Two battery packs ride above a drone's body, each on a thin plate. Four of these parts carry each plate.

- Below: the body's 2.5 mm top plate, with a 2.8 mm hole on the part's axis.
- Above: the 1.5 mm battery plate, with a 2.8 mm wide slot on the same axis.
- Both plates are held by M2.5 x 8 screws from their far sides.
- Lock knobs, 12 mm across, rise 8.7 mm above the top plate, partly under the battery plate's edge. Fingers must get at them, and straps pass under the plate.
- One pack weighs 1.2 kg; allow 2 g, so 6 N for each part.
- Outdoor use.
- 2400 a year, at low cost.

With only 6 N to carry, finger room and thread decide the sizes. A length of 25 mm leaves about 16 mm over the knobs, enough for a fingertip and a strap.

The post is plain 6.35 mm round bar in 6061, used at its stock diameter: it is cut to length, tapped and anodised, with no turning along its side. That leaves 1.9 mm of metal round an M2.5 thread.

Each end has 7.5 mm of full thread. The screws reach 5.5 mm in from below and 6.5 mm from above, so neither bottoms before it clamps. Both ends are alike, and the post can't be fitted the wrong way up. Small 0.3 mm chamfers keep burrs off the plates.

The part in FreeCAD (millimetres):

```python
"""Battery post."""

import FreeCAD as App
import Part
from FreeCAD import Vector

M25, M3, M4 = 2.5, 3, 4
PITCH = {M25: 0.45, M3: 0.5, M4: 0.7}
POST_EDGE = 0.3
BATTERY_POST_D, BATTERY_POST_H, BATTERY_THREAD = 6.35, 25, 7.5  # 1/4 inch bar
DOWN = Vector(0, 0, -1)


def blind_thread(d, depth):
    """The room of a tapped hole below z = 0: the thread, and the tap drill three pitches deeper."""
    room = Part.makeCylinder(d / 2, depth, Vector(0, 0, 0), DOWN)
    drill = Part.makeCylinder((d - PITCH[d]) / 2, depth + 3 * PITCH[d], Vector(0, 0, 0), DOWN)
    return room.fuse(drill).removeSplitter()


d = BATTERY_POST_D
length = BATTERY_POST_H
screw = M25
thread = BATTERY_THREAD

post = Part.makeCylinder(d / 2, length)
post = post.makeChamfer(POST_EDGE, [e for e in post.Edges if isinstance(e.Curve, Part.Circle)])

room = blind_thread(screw, thread)
post = post.cut(room.translated(Vector(0, 0, length)))
post = post.cut(room.rotated(Vector(0, 0, 0), Vector(1, 0, 0), 180))

result = post
Part.show(result)
```
